A compound gear is wanted for the last reductions of a micro servo, 22 teeth in and 7 out. Datum: its axis at the face it rests on, z up, mm.

A fixed 0.7 steel pin rises to z 1.2. Overhead, on the same axis, the nylon cover has a 1.13 socket that opens at 4.65, with a 0.15 chamfer at its mouth, and ends at 5.35. Both mating gears stand 4.0 away on one common axis. The driver has 9 teeth, module 0.26, 20°, shift +0.55, tips 3.07 across, toothed from −0.25 to 1.6. The driven wheel has 27 teeth, module 0.23, tips 6.68 across, from 1.8 to 4.45. Outside the pinion's lobe the roof is at 1.95.

At stall the gear passes 8.8 mN·m and its output teeth carry 9.3 N. It turns at up to 660 rpm, greased, and needs 0.1 end play. 300,000 a year.

Seven teeth of module 0.23 leave a root only 1.2 across. A bore for the 0.7 pin through that would leave a 0.24 sleeve under 9.3 N, so the pinion is solid.

The gear runs on two different bearings instead. A blind bore, 0.73 across and 1.3 deep, lies wholly inside the wheel. At the top a 1.1 stub runs in the socket and ends at 5.25, which gives the 0.1 end play. Its straight overlap is just 0.35, so stall presses 6 / (1.1 × 0.35) = 16 MPa; this is the spot to watch for wear.

The wheel is 1.55 wide and passes 0.25 under the driven one. The pinion's teeth run up to 4.45, with their tips chamfered so the driven wheel slides down into mesh.

Acetal suits greased teeth and moulds both gears and the stub in one piece. Three gates feed the wheel evenly, their scars in dimples 0.2 deep.

The part in FreeCAD (millimetres):

```python
"""Third gear."""

import math

import FreeCAD as App
import Part
from FreeCAD import Vector

HEIGHT = 17.3
WALL = 0.6
RUN = 0.03
END_PLAY = 0.1
SMALL_LEAD_IN = 0.05
OUTPUT_X, PIN_X = -4.0, 0.0
THRUST_Z, SOCKET_DEPTH = HEIGHT - WALL, 0.7  # the tower's ceiling and the socket's floor hold the two gear stacks down
STAGES = [(0.16, 8, 41), (0.16, 9, 41), (0.26, 9, 22), (0.23, 7, 27)]
PRESSURE_ANGLE, BACKLASH, TOOTH_CHAMFER = 20, 0.02, 0.1  # half of the backlash comes off each gear; the pinions' tips lead the wheels in
PINION_SHIFTS, PINION_ADDENDUM, WHEEL_ADDENDA = (0.55, 0.5, 0.55, 0.5), 0.85, (1.15, 1.2, 1.1, 1.1)  # in modules
ROOT_GAP, ROOT_ROUND = 0.25, 0.45  # in modules: clearance under the mate's tips, and least height of the round root
FACING = (0, 0, 180, 0)  # the side of each wheel where its pinion stands
DECK_Z = 9.7
SEAT_H = 0.25
WHEEL_WIDTHS = (0.8, 0.8, 1.55)
WHEEL_GAP = 0.25
HUB_H = 0.1
STUB_D, THIRD_BORE_L = 1.1, 1.3  # the last pinion is too small for a bore: its gear runs on the pin below and on its own stub above
GATES, GATE_RING_R, GATE_DIMPLE_D, GATE_DIMPLE_DEPTH = 3, 1.85, 0.9, 0.2  # the gates' scars lie sunk in each wheel's underside
PIN_D = 0.7
FIRST_Z = DECK_Z + SEAT_H
SECOND_Z = FIRST_Z + WHEEL_WIDTHS[0] + WHEEL_GAP
THIRD_Z = SECOND_Z + WHEEL_WIDTHS[1] + WHEEL_GAP
OUTPUT_Z = THIRD_Z + WHEEL_WIDTHS[2] + WHEEL_GAP
OUTPUT_W = THRUST_Z - END_PLAY - HUB_H - OUTPUT_Z


def circles_at(shape, z, d):
    return [e for e in shape.Edges if isinstance(e.Curve, Part.Circle)
            and abs(e.Curve.Center.z - z) < 1e-4 and abs(e.Curve.Radius - d / 2) < 1e-4]


def involute(angle):
    return math.tan(angle) - angle


def stage_radii(stage):
    """Profile shift, tip radius and root radius of the pinion, then of the wheel, whose shift makes up the distance between the axes."""
    module, pinion, wheel = STAGES[stage]
    angle, centres = math.radians(PRESSURE_ANGLE), PIN_X - OUTPUT_X
    working_angle = math.acos(module * (pinion + wheel) / 2 * math.cos(angle) / centres)
    pinion_shift = PINION_SHIFTS[stage]
    wheel_shift = (involute(working_angle) - involute(angle)) * (pinion + wheel) / (2 * math.tan(angle)) - pinion_shift
    pinion_tip = module * (pinion / 2 + pinion_shift + PINION_ADDENDUM)
    wheel_tip = module * (wheel / 2 + wheel_shift + WHEEL_ADDENDA[stage])
    floor = centres - module * ROOT_GAP
    return (pinion_shift, pinion_tip, floor - wheel_tip), (wheel_shift, wheel_tip, floor - pinion_tip)


def gear_plan(module, teeth, shift, tip_r, root_r):
    """Involute teeth, one of them on +X. The round roots undercut a small pinion enough to clear its wheel's tips."""
    angle = math.radians(PRESSURE_ANGLE)
    pitch_r = module * teeth / 2
    base_r = pitch_r * math.cos(angle)
    thickness = module * (math.pi / 2 + 2 * shift * math.tan(angle)) - BACKLASH / 2

    def point(r, tooth, side):
        half = thickness / (2 * pitch_r) + involute(angle) - involute(math.acos(min(base_r / r, 1)))
        turn = 2 * math.pi * tooth / teeth + side * half
        return Vector(r * math.cos(turn), r * math.sin(turn), 0)

    def flank(tooth, side):
        curve = Part.BSplineCurve()
        curve.interpolate([point(r, tooth, side) for r in radii])
        return curve.toShape()

    foot_r = max(base_r, root_r + ROOT_ROUND * module)
    radii = [foot_r + (tip_r - foot_r) * (k / 4) ** 2 for k in range(5)]
    edges = []
    for tooth in range(teeth):
        edges += [
            flank(tooth, -1),
            Part.Arc(point(tip_r, tooth, -1), point(tip_r, tooth, 0), point(tip_r, tooth, 1)).toShape(),
            flank(tooth, 1),
            Part.Arc(point(foot_r, tooth, 1), point(root_r, tooth + 0.5, 0), point(foot_r, tooth + 1, -1)).toShape(),
        ]
    return Part.Face(Part.Wire(edges))


def pinion_plan(stage):
    module, teeth, _ = STAGES[stage]
    plan = gear_plan(module, teeth, *stage_radii(stage)[0])
    return plan.rotated(Vector(0, 0, 0), Vector(0, 0, 1), FACING[stage] + 180)


def wheel_plan(stage):
    module, _, teeth = STAGES[stage]
    plan = gear_plan(module, teeth, *stage_radii(stage)[1])
    return plan.rotated(Vector(0, 0, 0), Vector(0, 0, 1), FACING[stage] + 180 / teeth)


def pinion_teeth(stage, z0, z1):
    """A pinion from z0 to z1, its tips chamfered at the top, where the wheel comes down into mesh."""
    end_r = stage_radii(stage)[0][1] - TOOTH_CHAMFER
    teeth = pinion_plan(stage).translated(Vector(0, 0, z0)).extrude(Vector(0, 0, z1 - z0))
    return teeth.common(Part.makeCone(end_r + z1 - z0, end_r, z1 - z0, Vector(0, 0, z0)))


def wheel_teeth(stage, width):
    """A wheel on z = 0, with the dimples of its gates."""
    wheel = wheel_plan(stage).extrude(Vector(0, 0, width))
    dimples = []
    for k in range(GATES):
        turn = 2 * math.pi * k / GATES
        centre = Vector(GATE_RING_R * math.cos(turn), GATE_RING_R * math.sin(turn), 0)
        dimples.append(Part.makeCylinder(GATE_DIMPLE_D / 2, GATE_DIMPLE_DEPTH, centre))
    return wheel.cut(dimples)


stub_h = THRUST_Z + SOCKET_DEPTH - END_PLAY - THIRD_Z
stub = Part.makeCylinder(STUB_D / 2, stub_h)
stub = stub.makeChamfer(TOOTH_CHAMFER, circles_at(stub, stub_h, STUB_D))

gear = stub.multiFuse([
    wheel_teeth(2, WHEEL_WIDTHS[2]),
    pinion_teeth(3, WHEEL_WIDTHS[2], OUTPUT_Z + OUTPUT_W - THIRD_Z),
]).removeSplitter()
gear = gear.cut(Part.makeCylinder((PIN_D + RUN) / 2, THIRD_BORE_L))
gear = gear.makeChamfer(SMALL_LEAD_IN, circles_at(gear, 0, PIN_D + RUN))

result = gear
Part.show(result)
```
